If the waist drive of a robot runs away, this piece ends the swing. It hangs under the turning turret, 123 mm from the waist axis, and hits a fixed lug from either side.

Datum: the floor of a pocket in the turret, z pointing down, y along the direction of travel.
- Pocket: about 12 mm deep, 20.06 wide and 66.06 long along y, with round ends. Two M10 threads in its floor at y = ±23.
- The lug begins at z = 31. Two rubber buffers, 20 mm across and 12 high, each with an M6 x 10 stud, meet it; centre them at z = 41, 11 mm each side of the middle.
- Below the pocket there are 24 mm of free width across the travel.

Load: the drive's peak of 1,225 N m, which is 10 kN at this radius. Surroundings: dusty, indoors. Yearly need: 300.

The blow comes sideways, 29 mm below the pocket's mouth. The foot fills the pocket's outline, 20 by 66 mm with round ends, and is 18 high. So the pocket takes the push, and the two M10 screws through the foot only the tilt.

From the foot a tongue of 20 by 22 mm reaches to z = 51. It is weakest where the 3 mm root radius ends, 20 mm from the load: 10 kN × 20 mm / (20 × 22² / 6 mm³) = 124 MPa. S355 carries that with a good margin. An impact at full speed comes on top and has to be tested.

One M6 thread runs right through the tongue at z = 41 and takes both studs; 2 × 10 mm in 22 mm leaves 2 mm between their tips. The root radius ends 14 mm from the middle, and the screw heads begin at 15.

The block is milled from bar, tumbled and blackened.

The part in FreeCAD (millimetres):

```python
"""Stop block."""

import math
import FreeCAD as App
import Part
from FreeCAD import Vector

X, Y, Z = Vector(1, 0, 0), Vector(0, 1, 0), Vector(0, 0, 1)
CLEAR = {3: 3.4, 4: 4.5, 5: 5.5, 6: 6.6, 8: 9, 10: 11, 12: 13.5, 16: 18}

STOP_FOOT = (20, 18)
STOP_SCREWS = 46
STOP_TONGUE, STOP_END, STOP_ROOT, STOP_BUFFER_Z = 22, 51, 3, 41
WAIST_BUFFER = (20, 12, 6, 10)  # diameter, height, its stud's thread and length

(thick, high), half = STOP_FOOT, STOP_TONGUE / 2
r, end = thick / 2, STOP_SCREWS / 2

STOP_OUTLINE = Part.Face(Part.Wire([
    Part.LineSegment(Vector(r, -end, 0), Vector(r, end, 0)).toShape(),
    Part.Arc(Vector(r, end, 0), Vector(0, end + r, 0), Vector(-r, end, 0)).toShape(),
    Part.LineSegment(Vector(-r, end, 0), Vector(-r, -end, 0)).toShape(),
    Part.Arc(Vector(-r, -end, 0), Vector(0, -end - r, 0), Vector(r, -end, 0)).toShape(),
]))
foot = STOP_OUTLINE.extrude(Z * high)


def point(y, z):
    return Vector(-thick / 2, y, z)


def root(side):
    """The rounded corner between the tongue and the foot."""
    mid = STOP_ROOT * (1 - math.sqrt(0.5))
    return Part.Arc(
        point(side * half, high + STOP_ROOT),
        point(side * (half + mid), high + mid),
        point(side * (half + STOP_ROOT), high),
    ).toShape()


upper = Part.makePolygon([
    point(half, high + STOP_ROOT),
    point(half, STOP_END),
    point(-half, STOP_END),
    point(-half, high + STOP_ROOT),
])
lower = Part.makePolygon([
    point(-half - STOP_ROOT, high),
    point(-half - 4, high),
    point(-half - 4, high - 1),
    point(half + 4, high - 1),
    point(half + 4, high),
    point(half + STOP_ROOT, high),
])
profile = Part.Wire(upper.Edges + [root(-1)] + lower.Edges + [root(1)])
tongue = Part.Face(profile).extrude(X * thick)

block = foot.fuse(tongue).removeSplitter()

STOP_BLOCK_HOLES = [
    Part.makeCylinder(CLEAR[10] / 2, high, Vector(0, side * STOP_SCREWS / 2, 0), Z)
    for side in (-1, 1)
]
STOP_BUFFER_TAP = Part.makeCylinder(
    WAIST_BUFFER[2] / 2, STOP_TONGUE, Vector(0, -half, STOP_BUFFER_Z), Y
)
block = block.cut(STOP_BLOCK_HOLES + [STOP_BUFFER_TAP])

result = block
Part.show(result)
```
